- Joins a grapple's cylinder and its two synchronising links to one jaw. It stays fixed in the jaw; the others turn on it.
- Positions along the pin, from the outer face of the first lug: lug 0 to 12.7 mm; cylinder eye 13.2 to 55.2; lug 55.7 to 68.4; washer, 4 mm; link 72.9 to 92.9; lug 93.4 to 106.1; link 106.6 to 126.6.
- All bores are 25 mm.
- Cylinder: 62 kN. Links: up to 38 kN each.
- A forked plate, 6.35 mm thick with a 21.3 mm gap, lies on the first lug's face and must stop the pin turning and sliding.
- The cylinder eye has its own grease supply. The links have none, and only the pin's far end can be reached with a grease gun.
- Dust and water. 300 a year.

The last link hangs outside the last lug, which makes the worst bending: 38 kN × 10.5 mm from the lug's face, over 1,520 mm³, is 262 MPa. The links also rub on the pin under dirt. So it is 42CrMo4, turned, hardened, ground to 24.94 mm for 0.06 mm of running play, and plated.

At the front it stands 11.5 mm out of the lug. Two slots there leave 21 mm across flats for the fork, and start 0.15 mm inside the lug's face. They are 6.65 mm wide, so the fork has 0.3 mm of play in them.

The far end must pass through every bore, so it takes a 25 mm circlip behind a 1 mm washer. The groove is 3.7 mm from the end, which keeps metal behind the clip.

Grease enters at that end through an M8 x 1 thread. A central hole leads to two 3 mm outlets, one in the middle of each link.

The part in build123d (millimetres):

```python
"""Base pin. z = 0 is the first lug's outer face, where the forked keeper lies; the brief's positions run from it toward -z."""

from math import cos, radians, sin, tan
from build123d import *

PLATE_6 = 6.35
PLATE_13 = 12.7
PLAY = 0.5  # side play of jaws, eyes and links
RUN = 0.06  # a pin is this much under its bush


def polar(r, angle, centre=(0, 0)):
    return centre[0] + r * cos(radians(angle)), centre[1] + r * sin(radians(angle))


def downward(x, y, z):
    return Plane((x, y, z), z_dir=(0, 0, 1))


def upward(x, y, z):
    return Plane((x, y, z), z_dir=(0, 0, -1))


def radial(r, angle, z):
    return Plane((*polar(r, angle), z), x_dir=(0, 0, 1), z_dir=(*polar(1, angle), 0))


M8_FINE = (8, 1, 7)


def tapped(thread, length, depth):
    return dict(d=thread[2], depth=depth, tap=thread[0], pitch=thread[1], tap_depth=length)


def drilled(d, depth, flat=False):
    return dict(d=d, depth=depth, flat=flat)


PIVOT_D = 30
PIN_D = 25
LINK_BUSH_L = 20
CYLINDER_Y = -24
EYE_W = 42
LUG_T = PLATE_13
MIDDLE_LUG_Y = CYLINDER_Y + EYE_W / 2 + PLAY
THRUST_WASHER = 25, 44, 4  # keeps the front link off the barrel
WASHER_Y = MIDDLE_LUG_Y + LUG_T
LINK_LUG_Y = WASHER_Y + THRUST_WASHER[2] + LINK_BUSH_L + 2 * PLAY
LUG_YS = (CYLINDER_Y - EYE_W / 2 - PLAY - LUG_T, MIDDLE_LUG_Y, LINK_LUG_Y)
LINK_YS = [y + PLAY + LINK_BUSH_L / 2 for y in (WASHER_Y + THRUST_WASHER[2], LINK_LUG_Y + LUG_T)]  # their middles
LINK_END_Y = LINK_YS[1] + LINK_BUSH_L / 2 + PLAY
PIN_FLATS, PIN_HEAD, PIN_SLOT = 21, 11.5, (-0.15, PLATE_6 + 0.15)  # the slots for the fork
PIN_RECESS = drilled(18, 5, flat=True)  # in the front end, as on the pins that are greased there; this one has no nipple in it
BASE_GRIP, LINK_GRIP = (LINK_END_Y - y for y in LUG_YS[:2])
SHIM_RING, CIRCLIP, CIRCLIP_GROOVE, CIRCLIP_END = (25, 35, 1), (23.9, 31, 1.2), 1.3, 5  # DIN 988 and DIN 471 for 25 mm
BASE_END, LINK_END = (-grip - SHIM_RING[2] - CIRCLIP_END for grip in (BASE_GRIP, LINK_GRIP))
BASE_GREASE_ZS, LINK_GREASE_ZS = ([face - y for y in LINK_YS] for face in LUG_YS[:2])
BASE_GREASE_WAY = tapped(M8_FINE, 8, BASE_GREASE_ZS[0] - BASE_END + 3)
BASE_GREASE_OUTLETS, LINK_GREASE_OUTLETS = ([(radial(PIN_D / 2, 90, z), drilled(3, PIN_D / 2)) for z in zs] for zs in (BASE_GREASE_ZS, LINK_GREASE_ZS))


class Drilling(BasePartObject):
    """A drilled hole that runs down from its place, with the drill's point unless it is flat, and its thread at the major diameter."""

    def __init__(self, d, depth, flat=False, tap=None, tap_depth=0, pitch=None):
        point = 0 if flat else d / 2 / tan(radians(59))
        mouth = [(tap / 2, 0), (tap / 2, -tap_depth), (d / 2, -tap_depth)] if tap else [(d / 2, 0)]
        outline = Wire.make_polygon([(r, 0, z) for r, z in [(0, 0), *mouth, (d / 2, -depth), (0, -depth - point)]])
        super().__init__(Solid.revolve(Face(outline), 360, Axis.Z), mode=Mode.SUBTRACT)


def drill_all(drillings):
    for place, hole in drillings:
        with Locations(place):
            Drilling(**hole)


def chamfered(corners):
    """The (r, z) points of a turned section; a third number on a corner is its chamfer."""
    points = []
    for k, corner in enumerate(corners):
        here = Vector(*corner[:2])
        if len(corner) == 2:
            points.append(corner)
        else:
            for other in (corners[k - 1], corners[(k + 1) % len(corners)]):
                p = here + (Vector(*other[:2]) - here).normalized() * corner[2]
                points.append((p.X, p.Y))
    return points


def section(corners):
    with BuildSketch(Plane.XZ) as sketch:
        Polygon(*chamfered(corners), align=None)
    return sketch.sketch


def groove(root, start, end, mouth):
    """The section of a groove from its root diameter out, or in, to the diameter at its mouth."""
    return section([(root / 2, start), (mouth / 2, start), (mouth / 2, end), (root / 2, end)])


def pin_section(d, grip, stud=None):
    """z = 0 is the face that the keeper lies on. A stud for a lock nut follows the shoulder."""
    r = (d - RUN) / 2
    if not stud:
        return [(0, -grip), (r, -grip, 1), (r, PIN_HEAD, 1), (0, PIN_HEAD)]
    return [(0, -grip - stud[2]), (stud[0] / 2, -grip - stud[2], 1.5), (stud[0] / 2, -grip), (r, -grip, 1), (r, PIN_HEAD, 1), (0, PIN_HEAD)]


def keeper_slots():
    with BuildSketch(Plane.XY.offset(PIN_SLOT[0])) as slots:
        with GridLocations(0, PIN_FLATS + PIVOT_D, 1, 2):
            Rectangle(PIVOT_D, PIVOT_D)
    return slots.sketch


def circlip_groove(end):
    return CIRCLIP[0], end + CIRCLIP_END - CIRCLIP_GROOVE, end + CIRCLIP_END


with BuildPart() as pin:
    revolve(section(pin_section(PIN_D, -BASE_END)))
    revolve(groove(*circlip_groove(BASE_END), PIN_D), mode=Mode.SUBTRACT)
    extrude(keeper_slots(), PIN_SLOT[1] - PIN_SLOT[0], mode=Mode.SUBTRACT)
    drill_all([(downward(0, 0, PIN_HEAD), PIN_RECESS), (upward(0, 0, BASE_END), BASE_GREASE_WAY), *BASE_GREASE_OUTLETS])

result = pin.part
```
